- Large wheel of a belt stage in a robot arm: 18 teeth on the motor, ratio 64:18, 1.7 N m at the wheel. It starts and stops constantly, so inertia counts.
- Datum: the shaft's shoulder on which it rests, z = 0. Shaft Ø10 with a 3 × 3 × 10 key; a Ø13.5 sleeve clamps the wheel at z = 15.5.
- Own belt: 3GT, 9 wide, z = 4.5 to 13.5, guided at the motor.
- Just below z = 0 a second belt wraps a small pinion on the same shaft, its back at radius 10.4, then runs off sideways under the wheel. The wheel must keep it from climbing off the pinion, yet not rub it further out.
- Ribs leave a radius of 36 round the axis; a fixed plate lies at z = 19.5.
- 1,500 a year.

Sixty-four teeth make the wheel 60.4 mm across, which clears the ribs even with the belt on. The second belt decides the underside. A hub 24 across and 2.5 high reaches past the belt's back and acts as the pinion's flange. Outside the hub the web is stepped up by those 2.5 mm, so the belt runs off without touching it.

The toothed rim takes the remaining 13 mm and gives the 9 mm belt 2 mm on each side; the motor's pulley does the guiding. Six 10 mm holes on a 36 mm circle lighten the web, and 6061 keeps the rest light. The bore is 10.02 for a close fit, with a keyway through its whole length so that it can be broached.

The blank is hobbed first, then turned with its hub, drilled and broached.

CAD program (FreeCAD, mm):

```python
"""Counter pulley."""

import math

import FreeCAD as App
import Part
from FreeCAD import Vector


def polar(radius, angle):
    return radius * math.cos(math.radians(angle)), radius * math.sin(math.radians(angle))


def circle_of(count, across, start=0):
    return [polar(across / 2, start + 360 * k / count) for k in range(count)]


LEAD_IN = 0.5
PRESS = 0.01
BELT_PITCH = 3
PITCH_LINE = 0.38
GROOVE_3GT = [(1.15, 0), (0.99, 0.06), (0.9, 0.22), (0.8, 0.59), (0.61, 0.93), (0.32, 1.11), (0, 1.17)]  # half width and depth along three arcs: land, flank, root
FIRST_TEETH = (18, 64)


def tip_radius(teeth):
    return teeth * BELT_PITCH / (2 * math.pi) - PITCH_LINE


def groove_mouth(teeth):
    """How far from a pulley's axis the mouth of a groove lies."""
    return math.sqrt(tip_radius(teeth) ** 2 - GROOVE_3GT[0][0] ** 2)


COUNTER_D = 10
COUNTER_PULLEY = 15.5
KEY = (3, 10, 1.8)
COUNTER_HUB = (24, 2.5)  # across and high: the hub is the upper flange of the pinion below it, and keeps the second belt from climbing off
KEYWAY_TOP = COUNTER_D / 2 + KEY[0] - KEY[2] + 0.2
UP = Vector(0, 0, 1)


def turn(profile):
    """Revolves (radius, height) corners about Z."""
    points = [Vector(r, 0, z) for r, z in profile]
    return Part.Face(Part.makePolygon(points + points[:1])).revolve(Vector(), UP, 360)


def ring(inner, outer, z0, z1, edge):
    """The corners of a ring's section, from its diameters; edge chamfers them."""
    a, b = inner / 2, outer / 2
    return [(a + edge, z0), (b - edge, z0), (b, z0 + edge), (b, z1 - edge), (b - edge, z1), (a + edge, z1), (a, z1 - edge), (a, z0 + edge)]


COUNTER_PULLEY_PROFILE = ring(COUNTER_D + 2 * PRESS, 2 * tip_radius(FIRST_TEETH[1]), 0, COUNTER_PULLEY, LEAD_IN)
LIGHTENING_D = 10
LIGHTENING = circle_of(6, 36, 30)


def belt_grooves(teeth, z0, z1):
    """The round grooves for a 3GT belt, with a groove on +x."""
    mouth = groove_mouth(teeth)
    side = [Vector(mouth - deep, half, z0) for half, deep in GROOVE_3GT]
    points = side + [Vector(p.x, -p.y, p.z) for p in side[-2::-1]]
    arcs = [Part.Arc(points[a], points[(a + b) // 2], points[b]).toShape() for a, b in ((0, 2), (2, 4), (4, 8), (8, 10), (10, 12))]
    arcs.append(Part.Arc(points[-1], Vector(mouth + 1, 0, z0), points[0]).toShape())
    groove = Part.Face(Part.Wire(arcs)).extrude(Vector(0, 0, z1 - z0))
    return [groove.rotated(Vector(), UP, 360 * k / teeth) for k in range(teeth)]


def counter_hub_corners():
    """The counter pulley's underside, from the hub's end out to the rim."""
    r, high, tip, e = COUNTER_HUB[0] / 2, COUNTER_HUB[1], tip_radius(FIRST_TEETH[1]), LEAD_IN
    return [(r - e, 0), (r, e), (r, high), (tip - e, high), (tip, high + e)]


pulley = turn([COUNTER_PULLEY_PROFILE[0], *counter_hub_corners(), *COUNTER_PULLEY_PROFILE[3:]])
pulley = pulley.cut(belt_grooves(FIRST_TEETH[1], COUNTER_HUB[1], COUNTER_PULLEY))
pulley = pulley.cut(Part.makeBox(KEYWAY_TOP, KEY[0], COUNTER_PULLEY, Vector(0, -KEY[0] / 2, 0)))
pulley = pulley.cut([
    Part.makeCylinder(LIGHTENING_D / 2, COUNTER_PULLEY - COUNTER_HUB[1], Vector(x, y, COUNTER_HUB[1]))
    for x, y in LIGHTENING
])

result = pulley
Part.show(result)
```
